This is the top layer in a gift tray. It holds a small music box and shows three coffee beans beside it. Positions are from the tray's centre, x to the right and y to the back.

- The tray is 109 x 83 mm inside. The layer is glued to a flat pad, which is itself glued down in the tray.
- The music box stands on the same pad on a sharp-cornered wooden block, 70 x 51 mm, centred at (-7, -6.5).
- The block must stay put when the tray is tipped (up to 1.5 N) and still lift out by hand.
- Three beans, each up to 12 x 8 x 6 mm, lie side by side to the right of the block, no higher than the layer's surface.
- Webs in the maker's soft sheet must be at least 3 mm wide.
- 100,000 are needed a year.

The layer has to grip one object and merely contain three others, so the two pockets are sized differently.

1. Foam sheet 6 mm thick brings the beans level with the surface. One die stroke cuts the outline and both pockets.
2. The outline is 108.5 x 82.5 mm, which leaves 0.25 mm a side in the tray.
3. The block's pocket is 68 x 49 mm, so the foam is squeezed 1 mm on each side. Whether that holds 1.5 N is to be tested.
4. At the corners the pocket opens out and stands 2.5 mm off the block, so the sharp edges don't dig into the foam as it goes in.
5. The bean pocket is 13.5 x 24.5 mm, for a row of at most 12 x 24 mm.
6. The narrowest web, between the bean pocket and the right-hand edge, is 5.5 mm.

The part in OpenSCAD (millimetres):

```openscad
// Foam insert.

$fn = 96;

FOAM_W = 108.5;
FOAM_D = 82.5;
FOAM_R = 5;
INSERT_T = 6;
CORNER = 12;
CORNER_GAP = 2.5;  // the pocket stands off the block's corners
FOAM_GRIP = 2;
BEAN_POCKET = [13.5, 24.5];
BEAN_POCKET_AT = [42, -11.5];
BLOCK_W = 70;
BLOCK_D = 51;
BLOCK_AT = [-7, -6.5];
POCKET_R = 3;

module rounded_rect(size, r) {
    offset(r = r)
        square([size[0] - 2 * r, size[1] - 2 * r], center = true);
}

module foam() {
    rounded_rect([FOAM_W, FOAM_D], FOAM_R);
}

module block() {
    translate(BLOCK_AT)
        square([BLOCK_W - FOAM_GRIP, BLOCK_D - FOAM_GRIP], center = true);
}

module corners() {
    translate(BLOCK_AT)
        for (x = [-1, 1], y = [-1, 1])
            translate([
                x * (BLOCK_W + 2 * CORNER_GAP - CORNER) / 2,
                y * (BLOCK_D + 2 * CORNER_GAP - CORNER) / 2
            ])
                rounded_rect([CORNER, CORNER], POCKET_R);
}

module bean_pocket() {
    translate(BEAN_POCKET_AT)
        rounded_rect(BEAN_POCKET, POCKET_R);
}

linear_extrude(height = INSERT_T)
    difference() {
        foam();
        block();
        corners();
        bean_pocket();
    }
```
